- Carries a heated core inside a cooler barrel, keeps it centred hot and cold, and lets little heat through.
- Datum: the core's lower shoulder; sizes in mm, depths downward.
- Core: a 90° cone, from 38 diameter at depth 0 to 30 at depth 4, then a 30 cylinder.
- Barrel's end cap: a 40 bore from depth 3 down to depth 12, then a 90° cone that narrows to 34 at depth 15.
- Downward load: 110 N always, and up to 880 N with a cartridge clamped.
- Core up to 200 °C, end cap about 80 °C.
- Not more than 2 W should pass.
- Quantity: 300 a year.

Core and cap grow by different amounts, so a cylindrical fit would jam or rattle. On 90° cones the parts slide a little and stay centred. The ring copies both: a hollow cone on top, an outer one below.

Glass-filled PPS keeps enough strength at 200 °C and conducts poorly. A plain ring, 39 mm outside and with a 31.2 mm bore, would have a section of 430 mm², and about 12 mm between the cones: 0.3 × 0.00043 / 0.012 × 120 K gives 1.3 W along it. More would cross it sideways, over the 9 mm that lie inside the cap's 40 bore: 990 mm² at mid-wall, 1.1 mm of air in two gaps at 0.034 W/mK, and 3.9 mm of PPS. 0.00099 / (0.0011 / 0.034 + 0.0039 / 0.3) × 120 K gives 2.6 W. That makes at least 4 W, twice the limit, and what strays across a single gap would come on top.

So the ring has a 33 bore and a waist of 35 from depth 4 to 12. Its rims stay 39 outside, to hold against the spread of the cones. It needs wider gaps too. The core's designer is asked to turn the cylinder down to 24, with the cone carried on to depth 7, and the end cap's designer to open the bore to 44, with the cone carried up to meet it at depth 10. The core's cylinder, the cap's bore and the barrel's groove round the ring's top must also be left bare and fine-turned: anodised, the first two would radiate some 0.6 W across the wider gaps, and the groove would take some 0.4 W more.

Then 0.3 / (0.008 / 0.000107 + 0.004 / 0.000339) × 120 K gives 0.4 W along the ring, 0.00096 / (0.009 / 0.034 + 0.001 / 0.3) × 120 K gives 0.4 W sideways, and the bare metal radiates about 0.1 W. From the ring's hot top, down to depth 5, 0.034 × (0.00029 / 0.0055 + 0.00012 / 0.0025 + 0.00011 / 0.0045) × 120 K gives 0.5 W that strays to barrel and cap. From the core to the ring's cool foot, 0.034 × 0.00029 / 0.0045 × 120 K gives 0.3 W. That makes 1.7 W, within the limit of 2 W, but only with the changes to core, cap and barrel. At 880 N the smaller cone, 208 mm² in plan, bears 4.2 MPa, and the waist, 107 mm², 8.2 MPa. The spread of the core's cone loads the ring more: without friction it pulls the top rim with 880 N / 2π, or 140 N, and over the rim's 8.4 mm² that is 17 MPa, at the hot end. So a first ring should carry 880 N at 200 °C for a week before the rest are turned.

Elsewhere it touches nothing: 1.5 mm stays free round the core's 30 cylinder, and inside the cap's 40 bore 0.5 mm at the top rim and 2.5 mm at the waist. Once core and cap are changed, these gaps are 4.5, 2.5 and 4.5 mm. The ring is 14.2 mm high and stops 0.6 mm short of the core's shoulder, so only the cone carries. It is turned from rod in two chuckings, with the core's seat and the bore first; for the outer cone and the waist it sits on a mandrel, which backs the 1 mm wall.

CAD program (OpenSCAD, mm):

```openscad
// Bottom ring. Z points up, and the core's lower shoulder (depth 0) lies at z = -86.

$fn = 96;

CORE_LOW = -86;
CORE_CONE_D = 38;
LOW_RING = [33, 39];
LOW_RING_TOP = CORE_LOW - 0.6;
LOW_RING_Z = -100.8;
LOW_RING_WAIST = [35, CORE_LOW - 12, CORE_LOW - 4];  // diameter, from, to: a thin wall and a wide air gap hold back the heat
SEAT_D = 44;  // the end cap's bore once it is opened; the present 40 bore ends on the same cone
SEAT_TOP = -96;

module bottom_ring_outline() {
    bore = LOW_RING[0] / 2;
    r = LOW_RING[1] / 2;
    cone = CORE_CONE_D / 2;
    seat = SEAT_D / 2;
    waist = LOW_RING_WAIST[0] / 2;
    low = LOW_RING_WAIST[1];
    high = LOW_RING_WAIST[2];

    polygon([
        [bore, LOW_RING_Z],
        [seat - SEAT_TOP + LOW_RING_Z, LOW_RING_Z],
        [r, SEAT_TOP - seat + r],
        [r, low],
        [waist, low],
        [waist, high],
        [r, high],
        [r, LOW_RING_TOP],
        [cone - CORE_LOW + LOW_RING_TOP, LOW_RING_TOP],
        [bore, CORE_LOW - cone + bore]
    ]);
}

rotate_extrude() bottom_ring_outline();
```
